The sprayer tank's outlet fitting screws up into a plastic boss under the sump. This part seals the joint.

- The boss has an M16 x 1.5 thread in a flat face of 30 mm diameter.
- The fitting has a hexagon, 22 mm across flats, whose upper face closes toward the boss.
- The hose elbow swivels on the fitting, so the thread may be tightened to any angle.
- The liquid stands at most some 200 mm above the joint, and the pump sucks from below. An air leak would upset the pump as much as a drip.
- It sits in herbicides, some with solvents, and in fertiliser, for whole seasons.
- Dealers replace it when they take the fitting off. One per drone, 300 a year.

Solvents in the spray decide the material: FKM stands them better than the common rubbers. The shape is a flat ring die-cut from 2 mm sheet, which needs no mould and no groove in either neighbour.

The 16 mm hole slips over the thread and centres the ring. The outside is 21 mm, so the ring stays under the 22 mm hexagon and well inside the boss's 30 mm face. That leaves a sealing band 2.5 mm wide.

Tightening squeezes it by 0.4 mm, a fifth of its thickness. This is enough to follow small marks in the plastic face, and the pressure is only a few hundredths of a bar. Since the elbow can be aimed afterwards, the fitter stops at the right squeeze and not at the right angle.

CAD program (build123d, mm):

```python
"""Outlet seal."""

import math
from build123d import *

OUTLET_THREAD = (16, 1.5)
OUTLET_SEAL = (21, OUTLET_THREAD[0], 2)
Z = Vector(0, 0, 1)
ON_BASE = (Align.CENTER, Align.CENTER, Align.MIN)


def tan(degrees):
    return math.tan(math.radians(degrees))


def boss(d, at, along, length, draft=0, mode=Mode.ADD):
    """A round boss from a point along a direction; with draft it narrows that way."""
    with Locations(Plane(at, z_dir=along)):
        if draft:
            Cone(d / 2, d / 2 - length * tan(draft), length, align=ON_BASE, mode=mode)
        else:
            Cylinder(d / 2, length, align=ON_BASE, mode=mode)


def hole(d, at, along, depth, draft=0):
    boss(d, at, along, depth, draft, Mode.SUBTRACT)


def ring(outside, inside, height):
    """A tube, washer or gasket that stands on z = 0."""
    with BuildPart() as part:
        boss(outside, (0, 0, 0), Z, height)
        if inside:
            hole(inside, (0, 0, 0), Z, height)
    return part.part


result = ring(*OUTLET_SEAL)
```
